A warehouse robot lifts racks with cranks on a cross shaft. One lever turns this shaft through 60 degrees and back at each lift, about 400 times a day.

Positions run along the shaft from its middle, plus to the left.
- Lever hub: bore 45, 64 wide, centred at +12, with two opposed keyways for 14 × 9 × 63 round-ended keys. It brings in 620 N m. An M8 set screw in the hub keeps it in its place along the shaft.
- A connecting rod pushes the lever, square to the shaft, with 10.3 kN at +42.5.
- Two bell-crank hubs: bore 40, 32 wide, centred at ±110, each with two opposed keyways for square-ended 12 × 8 × 32 keys.
- The lever's keyways stand −68.2 degrees about the shaft from those of the bell cranks.
- Plain bushes: bore 30, 24 wide, centred at ±138.5.
- Hubs slide on by hand from the ends.
- 2,000 a year, indoors.

The bores step down from 45 to 40 to 30, so the shaft can too, and every hub goes on from an end; the bell cranks stop at shoulders. I turn it from quenched and tempered 42CrMo4, mill the key seats and grind the seats and journals 0.04 under the bores. It is 303 long, 1 beyond each bush.

The rod bends it most: 10.3 × 96 × 181 / 277 = 646 N m. With two key seats taken out of the 45 mm section that is about 105 MPa, which this steel stands for millions of swings.

Two keys share each hub's torque. On the lever, one alone would press at about 160 MPa. Two never share quite evenly, so I count on three quarters of their sum: 160 / (2 × 0.75) = 107 MPa. The bell cranks' keys are square-ended to bear over the whole hub, so their pockets are 44 long. The cutter's round ends then lie beyond the hub, inboard in the thicker body and outboard over the journal. There the pocket's floor, 15 from the axis, clears the journal by only 0.02. The usual +0.2 on a key seat's depth would let the cutter nick the journal inside the bush, so the floor must be held to 15.0 to 15.1 from the axis.

CAD program (CadQuery, mm):

```python
"""Front cross shaft."""

from math import asin, cos, degrees, radians
import cadquery as cq

SIDES = (1, -1)  # left, right
RUNNING_FIT = 0.04
ARM = 60
SWING = 60
SHAFT_YS = (-118, 222)
CRANK_Y = -258
SIDE_GAP = 0.5
BELL_X, BELL_HUB, BELL_BORE = 110, (60, 32), 40
LEVER_X = 12
LEVER_BORE = 45
JOURNAL_D = 30
BLOCK_W = 24
BLOCK_X = BELL_X + BELL_HUB[1] / 2 + SIDE_GAP + BLOCK_W / 2
LIFT_ARM_ANGLE = 180 + SWING / 2
ROD_ANGLE = degrees(asin(ARM * cos(radians(SWING / 2)) / (SHAFT_YS[0] - CRANK_Y)))
LEVER_ANGLE = 90 + ROD_ANGLE + SWING / 2
KEYS = {20: (6, 6, 3.5, 2.8), 32: (10, 8, 5, 3.3), 40: (12, 8, 5, 3.3), 45: (14, 9, 5.5, 3.8)}  # DIN 6885: width, height, depth in shaft, in hub
KEY_LENGTH = {20: 25, 32: 70, 40: 32, 45: 63}  # the bell cranks' keys are square-ended, and bear over the whole hub
KEY_PAIR = (0, 180)  # the hubs on the cross shafts have two keys each


def seat_length(d):
    return KEY_LENGTH[d] + KEYS[d][0] * (d == BELL_BORE)


def key_seat(d, z, angle=0):
    """A pocket for a parallel key in a shaft along z."""
    return (
        cq.Workplane("YZ", origin=(d / 2 - KEYS[d][2], 0, z))
        .slot2D(seat_length(d), KEYS[d][0], 90)
        .extrude(10)
        .rotate((0, 0, 0), (0, 0, 1), angle)
    )


SHAFT_END = BLOCK_X + BLOCK_W / 2 + 1


def shaft_half():
    """From the middle of a cross shaft to its end: body, bell crank seat, journal."""
    body, seat, journal = ((d - RUNNING_FIT) / 2 for d in (LEVER_BORE, BELL_BORE, JOURNAL_D))
    inner, outer = BELL_X - BELL_HUB[1] / 2, BELL_X + BELL_HUB[1] / 2
    return [(body, inner - 0.5), (body - 0.5, inner), (seat, inner), (seat, outer - 0.5), (seat - 0.5, outer),
            (journal, outer), (journal, SHAFT_END - 1), (journal - 1, SHAFT_END), (0, SHAFT_END)]


def shaft_keys():
    hubs = [(BELL_BORE, side * BELL_X, 0) for side in SIDES] + [(LEVER_BORE, LEVER_X, LEVER_ANGLE - LIFT_ARM_ANGLE)]
    return [(d, z, angle + turn) for d, z, angle in hubs for turn in KEY_PAIR]


shaft = (
    cq.Workplane("XZ")
    .polyline(shaft_half() + [(r, -z) for r, z in shaft_half()[::-1]])
    .close()
    .revolve(360, (0, 0), (0, 1))
)
for seat in shaft_keys():
    shaft = shaft.cut(key_seat(*seat))

result = shaft
```
